This plate is the base of a robot's gripper, between a bridge and a gear motor above and a 12 mm thick palm below. From the hand's roll axis, x across and y to the rear, the bridge has M4 threads at (±20, 15), the palm M3 threads at (±28, 3) in a top edge that spans y = ±6, and the motor, covering x = -14.5 to 31.5 and y = -32 to 0, has M3 threads at x = -8 and 25, y = -25 and -7. A steel worm hangs on the motor's shaft at (0, -16), with a 14 mm journal reaching 8.5 mm up from the palm's top and a set screw facing forward 3 mm up; a cover below needs M3 fixings at (±16, -30), 2 kg held level gives 2.6 N m, and one plate is made yearly.

Everything meets here from two sides, so I mill one 6061 plate, 70 × 56 × 10 mm. It covers the motor's footprint and reaches back under the bridge. The load is small: 2.6 N m pulls each palm screw with about 2.6 / (2 × 0.003) = 430 N.

The 10 mm thickness comes from the worm. The plate is its upper bearing, a reamed hole of 14.05 mm, and the whole 8.5 mm journal runs in it. At gripper speed steel in aluminium will do, with grease.

The motor's screws come from below, and their heads are sunk because the rear pair lies partly over the palm. The palm's screws are sunk from above. The bridge gets plain 4.5 mm holes, the cover blind M3 threads.

A 3.5 mm hole from the front edge, 3 mm up, leads a key to the worm's set screw, so the worm comes off without dismantling the plate.

The part in CadQuery (millimetres):

```python
"""Hand plate."""

import cadquery as cq

PITCH = {2.5: 0.45, 3: 0.5, 4: 0.7, 5: 0.8, 6: 1, 8: 1.25, 10: 1.5}  # ISO metric coarse
CORE = {2.5: 2.05, 3: 2.5, 4: 3.3, 5: 4.2, 6: 5, 8: 6.8, 10: 8.5}  # tap drills
CLEAR = {2.5: 2.9, 3: 3.4, 4: 4.5, 5: 5.5, 6: 6.6, 8: 9, 10: 11}  # clearance holes, ISO 273
SINK = {2.5: (5, 2), 3: (6.5, 3.5), 4: (8, 4.5), 5: (10, 5.5), 6: (11, 6.5)}  # counterbores for ISO 4762: diameter, depth

GRIP_MOTOR = {"box": (46, 32, 25), "nose": 14.5, "holes": (33, 18)}
BRIDGE_H = 32
BRIDGE_Y = (-11, 10, 20)
BRIDGE_SCREW_X = 20
HAND_PLATE, HAND_PLATE_Y = (70, 56, 10), -6
PALM_Z = -BRIDGE_H - HAND_PLATE[2]
PALM_SCREW_X = 28
WORM_Y = -16
WORM_HUB = 14
WORM_SET_Z = -39
GEAR_COVER_Y = -23.5
GEAR_COVER_FOOT, GEAR_COVER_SCREW_X = (10, 3), 16


def motor_holes(motor):
    """In a worm gear motor's own frame."""
    x = motor["box"][0] / 2 - motor["nose"]
    across, along = motor["holes"]
    return [(x + i * across / 2, j * along / 2) for i in (-1, 1) for j in (-1, 1)]


def make_hand_plate():
    """z = 0 on the palm."""
    thick = HAND_PLATE[2]
    motor_screws = [(x, WORM_Y + y) for x, y in motor_holes(GRIP_MOTOR)]
    cover_y = GEAR_COVER_Y - 0.65 * GEAR_COVER_FOOT[0]
    cover_screws = [(x, cover_y) for x in (-GEAR_COVER_SCREW_X, GEAR_COVER_SCREW_X)]
    bridge_y = sum(BRIDGE_Y[1:]) / 2
    sink_d, sink_depth = SINK[3]

    plate = (
        cq.Workplane("XY")
        .box(*HAND_PLATE, centered=(True, True, False))
        .edges("|Z")
        .fillet(3)
        .translate((0, HAND_PLATE_Y, 0))
    )
    # from the palm side
    plate = (
        plate.pushPoints(motor_screws)
        .circle(CLEAR[3] / 2)
        .cutBlind(thick)
        .pushPoints(motor_screws)
        .circle(sink_d / 2)
        .cutBlind(sink_depth)
        # blind threads, with the tap drill's room below them
        .pushPoints(cover_screws)
        .circle(3 / 2)
        .cutBlind(6)
        .pushPoints(cover_screws)
        .circle(CORE[3] / 2)
        .cutBlind(6 + 3 * PITCH[3])
    )
    # from the top
    plate = (
        plate.faces(">Z")
        .workplane(origin=(0, 0, thick))
        .pushPoints([(0, WORM_Y)])
        .hole(WORM_HUB + 0.05)
        .pushPoints([(-PALM_SCREW_X, 3), (PALM_SCREW_X, 3)])
        .cboreHole(CLEAR[3], sink_d, sink_depth)
        .pushPoints([(-BRIDGE_SCREW_X, bridge_y), (BRIDGE_SCREW_X, bridge_y)])
        .hole(CLEAR[4])
    )
    front = HAND_PLATE_Y - HAND_PLATE[1] / 2
    key_way = (
        cq.Workplane("XZ", origin=(0, front, WORM_SET_Z - PALM_Z))
        .circle(3.5 / 2)
        .extrude(front - WORM_Y)
    )  # the key's way to the worm's set screw
    return plate.cut(key_way)


result = make_hand_plate()
```
